- Needed: 120 a year, two in each indoor robot.
- Each guides one battery pack as it slides in and out lengthwise through a rear door, and keeps it from moving sideways.
- Datum: the middle of the tray's place on the chassis floor, a flat steel plate.
- Pack: 350 x 140 mm, 12.5 kg, with square lower edges.
- The floor has M6 threads at 190.5 mm to front and rear, 15 mm to each side. Their screws also hold a clamp at each end of the pack; the clamp's foot reaches 9.5 mm beyond the screws.
- Room: the next tray's half begins 76 mm to one side, and a chassis tube stands 79 mm to the other.
- Load: 123 N of weight, and up to 36 N lengthwise in a hard stop, which the clamps take.
- Dry, some dust.

The floor carries the weight, so the tray only has to steer the pack. A shallow channel with open ends does that. It is laser-cut and folded from 1.5 mm DC01, and zinc plated because a sliding pack would scrape paint.

The lips are 20 mm high and 144 mm apart inside, 2 mm clear of the pack on each side. The bends' inner radius takes 1.5 mm of that. The square edges of a pack in the middle of the channel therefore lie on flat metal with 0.5 mm to spare. The lips let the pack move 2 mm, though, and past the first 0.5 mm an edge rides up the bend, by up to 1.5 mm at the lip. The front clamp stays in as the pack's stop, so the pack must be centred before the rear one is tightened.

Outside, the channel is 147 mm wide, which leaves 5 mm between two trays. It is 401 mm long, 10 mm beyond the screws, so each clamp's foot rests wholly on it. Four 6.6 mm holes let the clamps' own M6 screws hold the tray too.

The model, in CadQuery:

```python
"""Battery tray."""

import cadquery as cq

SKIN = 1.5
CLEAR = {3: 3.4, 4: 4.5, 5: 5.5, 6: 6.6, 8: 9}  # ISO 273, medium
BATTERY = (350, 140, 170)
HOLD_SCREWS = (381, 30)

# A channel along which the pack slides out through the door
x, y, lip = HOLD_SCREWS[0] / 2 + 10, BATTERY[1] / 2 + 2 * SKIN + 0.5, 20
inside = (
    cq.Workplane("XY", origin=(0, 0, SKIN))
    .box(2 * x, 2 * (y - SKIN), lip - SKIN, centered=(True, True, False))
    .edges("|X and <Z")
    .fillet(SKIN)
)
tray = (
    cq.Workplane("XY")
    .box(2 * x, 2 * y, lip, centered=(True, True, False))
    .edges("|X and <Z")
    .fillet(2 * SKIN)
    .cut(inside)
    .faces("<Z")
    .workplane(origin=(0, 0, 0))
    .rarray(*HOLD_SCREWS, 2, 2)
    .hole(CLEAR[6])
)

result = tray
```
